The middle bone of a robot finger turns on the first phalanx and carries the fingertip. Take the joint with the first phalanx as datum; x toward the back of the hand, y toward the tip, finger open, in mm.

At the datum and at (−2.5, 37) it turns on fixed sleeves 3.94 across, each with a running length of 4.25 between flange and washer. At (−5.5, −16) it carries the pin of the link that turns it; that pin has a spigot 3.53 across and 3.8 long.

The fingertip lies 0.5 to one side. When the finger is open, the tip's round heel, radius 3.5, stands at (5, 28.5) and must be stopped there, on its lower front side.

A student may push 12 N sideways at y 65. Used indoors, with frequent repairs. Four fingers per hand make 2,000 a year.

Three pivots in one plane make this a flat plate. The sleeves' 4.25 mm running length takes a 4 mm sheet with 0.25 mm of end play. I cut it by laser from aluminium 5052 and anodise it black.

Both running holes are reamed to 4 mm, which leaves 0.06 mm on the sleeves. The link pin's hole is reamed to 3.5 mm, so its 3.53 mm spigot presses in and the soft aluminium gives way, not the pin. All three are countersunk on both faces as a lead-in.

The sideways push stresses the plate most beside its two joint holes, about equally. At the first, 12.2 mm of width is left: 12 × 65 / (12.2 × 4² / 6) = 24 MPa, far below yield. The outline can therefore follow the joints closely, with a hollow front.

For the stop I tap an M2 hole at (1.4, 24.5). A cap screw's 3.8 mm head then stands out into the fingertip's layer and touches its heel: 3.5 + 1.9 = 5.4 mm between centres.

The model, in build123d:

```python
"""Middle phalanx."""

import math
from build123d import *

M2 = 2
CAP_HEAD = (3.8, 2, 1.5)  # ISO 4762 M2: across, high, key
PHALANX_T = 4
MIDDLE_JOINT = Vector(27.5, 43.5)
TIP_JOINT = Vector(25, 80.5)
TAIL = Vector(22, 27.5)
HEEL = Vector(32.5, 72)
BOSS_R = 3.5
MIDDLE_SHAPE = [(TAIL, 3), (MIDDLE_JOINT, 5.5), ((28, 68), 5), (TIP_JOINT, 5), ((23, 82.5), 2.2), ((-39.5, 68), -60), ((20, 42), 3.5)]
STOP_ANGLE = 228  # of the stop screw, round the heel
SLEEVE_D = 4
SEAT_D = 3.5
LEAD_IN = 0.3
FLIP = Rot(180, 0, 0)


def polar(radius, angle):
    return Vector(radius, 0).rotate(Axis.Z, angle)


def heading(way):
    return math.degrees(math.atan2(way.Y, way.X))


def wrapped(circles):
    """An outline of tangents and arcs, anticlockwise round circles (centre, radius); a negative radius is a hollow."""
    circles = [(Vector(centre), radius) for centre, radius in circles]
    pairs = list(zip(circles, circles[1:] + circles[:1]))
    normals = [heading(b - a) - math.degrees(math.acos((ra - rb) / (b - a).length)) for (a, ra), (b, rb) in pairs]
    with BuildSketch(mode=Mode.PRIVATE) as shape:
        with BuildLine():
            for k, ((a, ra), (b, rb)) in enumerate(pairs):
                before, after = normals[k - 1], normals[k]
                half_way = before + ((after - before + 180) % 360 - 180) / 2
                ThreePointArc(a + polar(ra, before), a + polar(ra, half_way), a + polar(ra, after))
                Line(a + polar(ra, after), b + polar(rb, after))
        make_face()
    return shape.sketch


STOP = HEEL + polar(BOSS_R + CAP_HEAD[0] / 2, STOP_ANGLE)


def bores(*centres):
    """Holes that run on a sleeve."""
    return [(centre, SLEEVE_D) for centre in centres]


def seats(*centres):
    """Holes that a sleeve is pressed into."""
    return [(centre, SEAT_D) for centre in centres]


outline = wrapped(MIDDLE_SHAPE)
origin = MIDDLE_JOINT
thickness = PHALANX_T
reamed = bores(MIDDLE_JOINT, TIP_JOINT) + seats(TAIL)
tapped = [STOP]

with BuildPart() as link:
    with BuildSketch(Plane(origin=-origin)):
        add(outline)
    extrude(amount=thickness)
    for centre, size in reamed:
        with Locations(Pos(centre - origin) * Pos(0, 0, thickness), Pos(centre - origin) * FLIP):
            CounterSinkHole(size / 2, size / 2 + LEAD_IN, counter_sink_angle=90)
    for centre in tapped:
        with Locations(centre - origin):
            Hole(M2 / 2)

result = link.part
```
